The wheel arm of a small robot swings on this pin, 6° up and 9° down, at every unevenness of the floor. The pin passes two plastic walls with reamed 6 mm holes; over their outer faces they measure about 50 mm. Between them sits the arm's eye, 44.2 mm wide, which bears with a 6.15 mm bore near both its ends. The load is at most about 100 N across the pin; it comes from the wheel, which runs 35 mm outboard of the eye's middle. It is put in from one side and secured from the other with a standard DIN 6799 clip of size 5, and it must come out again for repair. Floor dust and damp mopping reach it. Two per robot make 8,000 a year.

At 8,000 a year a headed pin from wire wastes almost nothing, where turning the head from bar would cut most of the bar away. So it is cold-headed from low-carbon steel, then the clip's groove is cut on a lathe, and last it is zinc-plated against damp.

The shank is 5.95 mm, an easy push through the 6 mm holes. Strength isn't the question. The arm bears on the pin about 20 mm to each side of its middle, and the wheel pushes 35 mm out, so the outer end takes more than the whole load: 100 x (35 + 20) / 40 = 138 N. That gives 138 / 27.8 = 5 MPa of shear, and little bending, because the arm bears close beside the walls.

A head of 9 mm diameter and 2 mm thickness stops it on one side. From the head to the clip's groove is 50.5 mm, a few tenths more than the walls, so the clip never squeezes them against the arm. The groove is 5 mm across and 0.75 mm wide for the 0.7 mm clip, with 2.25 mm of shank beyond it to back the clip up. Both ends are chamfered, so the pin finds the second wall.

CAD program (FreeCAD, mm):

```python
"""Pivot pin."""

import FreeCAD as App
import Part
from FreeCAD import Vector

THIN = 2.5
END_PLAY = 0.3  # left along a shaft beside a moulded piece
PIVOT_D = 6
GROOVE_W = 0.75
CASE_NECK = 22.6
PIN_GRIP = 2 * (CASE_NECK + THIN) + END_PLAY


def turned(points):
    """A body of revolution about z from corners (r, z)."""
    corners = [Vector(r, 0, z) for r, z in points]
    face = Part.Face(Part.makePolygon(corners + corners[:1]))
    return face.revolve(Vector(0, 0, 0), Vector(0, 0, 1), 360)


def shaft_profile(steps, ease=0.4):
    """Corners (r, z) of a turned pin from its steps (d, from, to), with both ends chamfered."""
    points = [(d / 2, z) for d, *ends in steps for z in ends]
    (r0, z0), (r1, z1) = points[0], points[-1]
    return [(0, z0), (r0 - ease, z0), (r0, z0 + ease), *points[1:-1], (r1, z1 - ease), (r1 - ease, z1), (0, z1)]


def clevis_steps(hole, grip):
    """A headed pin for a reamed hole, with the groove of its DIN 6799 clip."""
    return [(1.5 * hole, -2, 0), (hole - 0.05, 0, grip), (hole - 1, grip, grip + GROOVE_W), (hole - 0.05, grip + GROOVE_W, grip + 3)]


PIVOT_STEPS = clevis_steps(PIVOT_D, PIN_GRIP)

result = turned(shaft_profile(PIVOT_STEPS))
Part.show(result)
```
